Background: a placement head lifts each of its eight nozzles by a small stepper motor and a toothed rack. 400 gears are needed a year to join the two.

Distances are from the motor's mounting face, along its shaft.

- Shaft: 5 mm in diameter, 24 mm long, with a flat from 8 mm to its end.
- Mounting plate: fills the first 8 mm.
- Rack: module 1, 20° pressure angle, from 10 to 18 mm. Its pitch line is 10 mm from the motor's axis.
- Stroke 15 mm at up to 400 mm/s. Force 25 N, with peaks of 37 N.
- A spring always pulls the rack upward, with 4 to 8 N more than the weight.
- The gear must come off for service.
- Clean indoor air; no oil may drip on the work below.

A 10 mm pitch radius at module 1 gives 20 teeth. They are 8 mm wide, the full width of the rack. At 37 N a tooth sees about 37 / (8 x 1 x 0.32) = 14 MPa, so load does not decide the material. Stainless 303 cuts freely and needs no coating on its flanks, which would change the fit and could flake onto the work.

The teeth are thinned by 0.08 mm for backlash. The spring keeps the rack on one flank, so this play does not show in the nozzle's height.

The blank is turned and its bore reamed to 5 mm, then the teeth are hobbed. A hub 14 mm in diameter and 8 mm long stands on the side away from the motor, where a key can reach it. An M3 set screw in the middle of the hub presses on the shaft's flat, 22 mm from the motor's face. The hub's diameter stays below the tooth roots, so the hob runs out freely.

CAD program (FreeCAD, mm):

```python
"""Pinion. The teeth start at z = 0, which is 10 mm from the motor's mounting face; z runs along the shaft, away from the motor."""

import math
import FreeCAD as App
import Part
from FreeCAD import Vector

MODULE, PINION_TEETH, PRESSURE_ANGLE, BACKLASH, FACE_W, HUB_D, HUB_L = 1, 20, 20, 0.08, 8, 14, 8
PINION_R = MODULE * PINION_TEETH / 2
MOTOR_SHAFT = 5
BACK = Vector(0, 1, 0)
UP = Vector(0, 0, 1)
ORIGIN = Vector(0, 0, 0)

base, root, tip = PINION_R * math.cos(math.radians(PRESSURE_ANGLE)), PINION_R - 1.25 * MODULE, PINION_R + MODULE


def involute(r):
    angle = math.acos(min(base / r, 1))
    return math.tan(angle) - angle


def flank(tooth, side, r):
    angle = 2 * math.pi * tooth / PINION_TEETH + side * ((math.pi * MODULE / 2 - BACKLASH) / (2 * PINION_R) + involute(PINION_R) - involute(r))
    return Vector(r * math.cos(angle), r * math.sin(angle), 0)


# side 0 is the middle of a tooth, and half a tooth on is the middle of a gap
edges = []
for tooth in range(PINION_TEETH):
    edges.append(Part.LineSegment(flank(tooth, -1, root), flank(tooth, -1, base)).toShape())
    edges.append(Part.Arc(*[flank(tooth, -1, r) for r in (base, (base + tip) / 2, tip)]).toShape())
    edges.append(Part.Arc(flank(tooth, -1, tip), flank(tooth, 0, tip), flank(tooth, 1, tip)).toShape())
    edges.append(Part.Arc(*[flank(tooth, 1, r) for r in (tip, (base + tip) / 2, base)]).toShape())
    edges.append(Part.LineSegment(flank(tooth, 1, base), flank(tooth, 1, root)).toShape())
    edges.append(Part.Arc(flank(tooth, 1, root), flank(tooth + 0.5, 0, root), flank(tooth + 1, -1, root)).toShape())

profile = Part.Face(Part.Wire(edges))
pinion = profile.extrude(UP * FACE_W)
pinion = pinion.fuse(Part.makeCylinder(HUB_D / 2, FACE_W + HUB_L, ORIGIN, UP)).removeSplitter()
pinion = pinion.cut(Part.makeCylinder(MOTOR_SHAFT / 2, FACE_W + HUB_L, ORIGIN, UP))
# the cross hole runs out past the hub, on one side only
pinion = pinion.cut(Part.makeCylinder(3 / 2, HUB_D, Vector(0, 0, FACE_W + HUB_L / 2), BACK))

result = pinion
Part.show(result)
```
